This shaft carries the blower of a roof seam welder: it slides 62 mm outboard, and over the last part of the way it turns, to tilt the blower up 19 degrees. Positions run inboard from the blower holder's face, at welding.

- Holder: 8 mm pilot bore, 5.5 deep, on which the blower turns while its height is set.
- Stainless flange, 0 to 5: bore 14.
- Dry bush, 15 to 30: bore 20.
- Steel tilt arm, 104 to 116: seat 19 round with two flats 16.5 apart, corners R3.
- Carriage, 116.2 to 137: bore 16. It pushes and pulls the shaft, which turns in it.
- Fixed 10 mm rod on the same axis, from a post at 140.5 out to 60.5. A bush 12 outside and 10 long runs on it.

The blower weighs about 1.5 kg, 59 mm outboard of the datum. Allow an estimated 17 N m of twist between flange and arm. Outdoor use, 1,000 a year.

One shaft has to slide, turn and pass torque to the tilt arm, with a fixed rod inside it. It is turned from 304, which welds to the flange and stands the damp; the flats are milled.

- **Running length.** 19.95 mm diameter over 99 mm: 62 of stroke, 15 of bush, and room at both ends.
- **Bore.** 11 mm, 82 deep. The rod reaches 79.5 mm in at welding. The mouth is opened to 12 mm for the end bush.
- **Flats.** A cross pin would stand in the rod's way, so two flats 16.47 mm apart turn the arm. At 17 N m their edges bear 3 × 17,000 / (2 × 3.83² × 11.8), about 150 MPa.
- **Neck.** 15.95 mm, so it turns freely in the carriage. A circlip groove behind it lets the carriage pull; 1.6 mm of wall remains there over the bush.
- **Outboard end.** A 14 mm spigot centres the flange for welding, and a 7.95 mm pilot carries the holder.

The model, in FreeCAD:

```python
"""Slide shaft."""

import math

import FreeCAD as App
import Part
from FreeCAD import Vector

POINT = 0.3  # height of a 118 degree drill's point, in diameters
ROD_FIT = 0.03  # the tilt arm's seat is this much under size, across the round and across the flats
SLIDE_FIT = 0.05

SHAFT_D = 20
SHAFT_NECK = 16
SHAFT_X, SHAFT_STEP, SHAFT_END = 44, 148, 184
PILOT_D, PILOT_L = 8, 5  # the blower holder turns on this while the nozzle's height is set
SLIDE_ROD_D = 10
END_BUSH_L = 10
ARM_W = 12
ARM_SEAT_D, ARM_FLATS, ARM_FLAT_R = 19, 16.5, 3  # two flats on the shaft take the tilt arm's torque
CARRIAGE_END = 181


def turned(points):
    """Revolves a half section of (radius, z) about z."""
    wire = Part.makePolygon([Vector(x, 0, z) for x, z in [*points, points[0]]])
    return Part.Face(wire).revolve(Vector(0, 0, 0), Vector(0, 0, 1), 360)


def drilled(d, z, depth):
    """A blind hole, down from z, that ends in the drill's point."""
    hole = Part.makeCylinder(d / 2, depth, Vector(0, 0, z - depth))
    tip = Part.makeCone(0, d / 2, POINT * d, Vector(0, 0, z - depth - POINT * d))
    return hole.fuse(tip)


def arm_seat(z, under=0):
    """A round with two flats: the tilt arm's seat on the slide shaft."""
    radius, flat = (ARM_SEAT_D - under) / 2, (ARM_FLATS - under) / 2
    # centre of a corner's rounding, and where it meets the round
    cx = flat - ARM_FLAT_R
    cy = math.sqrt((radius - ARM_FLAT_R) ** 2 - cx ** 2)
    angle = math.atan2(cy, cx)
    tx, ty = radius * math.cos(angle), radius * math.sin(angle)
    mx, my = cx + ARM_FLAT_R * math.cos(angle / 2), cy + ARM_FLAT_R * math.sin(angle / 2)
    half = [
        Part.LineSegment(Vector(flat, -cy, z), Vector(flat, cy, z)).toShape(),
        Part.Arc(Vector(flat, cy, z), Vector(mx, my, z), Vector(tx, ty, z)).toShape(),
        Part.Arc(Vector(tx, ty, z), Vector(0, radius, z), Vector(-tx, ty, z)).toShape(),
        Part.Arc(Vector(-tx, ty, z), Vector(-mx, my, z), Vector(-flat, cy, z)).toShape(),
    ]
    other = [e.rotated(Vector(0, 0, 0), Vector(0, 0, 1), 180) for e in half]
    return Part.Face(Part.Wire(half + other))


step, end, clip = SHAFT_STEP - SHAFT_X, SHAFT_END - SHAFT_X, CARRIAGE_END + 0.1 - SHAFT_X
r, neck = (SHAFT_D - SLIDE_FIT) / 2, SHAFT_NECK / 2 - 0.025
pilot = (PILOT_D - SLIDE_FIT) / 2

shaft = turned([(0, -PILOT_L), (pilot - 0.4, -PILOT_L), (pilot, 0.4 - PILOT_L), (pilot, 0),
                (6.5, 0), (7, 0.5), (7, 5), (r, 5), (r, step - 1), (r - 0.2, step), (neck, step),
                (neck, clip), (7.6, clip), (7.6, clip + 1.1), (neck, clip + 1.1),
                (neck, end - 0.4), (neck - 0.4, end), (0, end)])  # groove for DIN 471 16 x 1
shaft = shaft.fuse(arm_seat(step, ROD_FIT).extrude(Vector(0, 0, ARM_W - 0.2))).removeSplitter()
shaft = shaft.cut(drilled(SLIDE_ROD_D + 1, end, 82))  # slides over the rod
shaft = shaft.cut(Part.makeCylinder((SLIDE_ROD_D + 2) / 2, END_BUSH_L, Vector(0, 0, end - END_BUSH_L)))  # H7

result = shaft.removeSplitter()
Part.show(result)
```
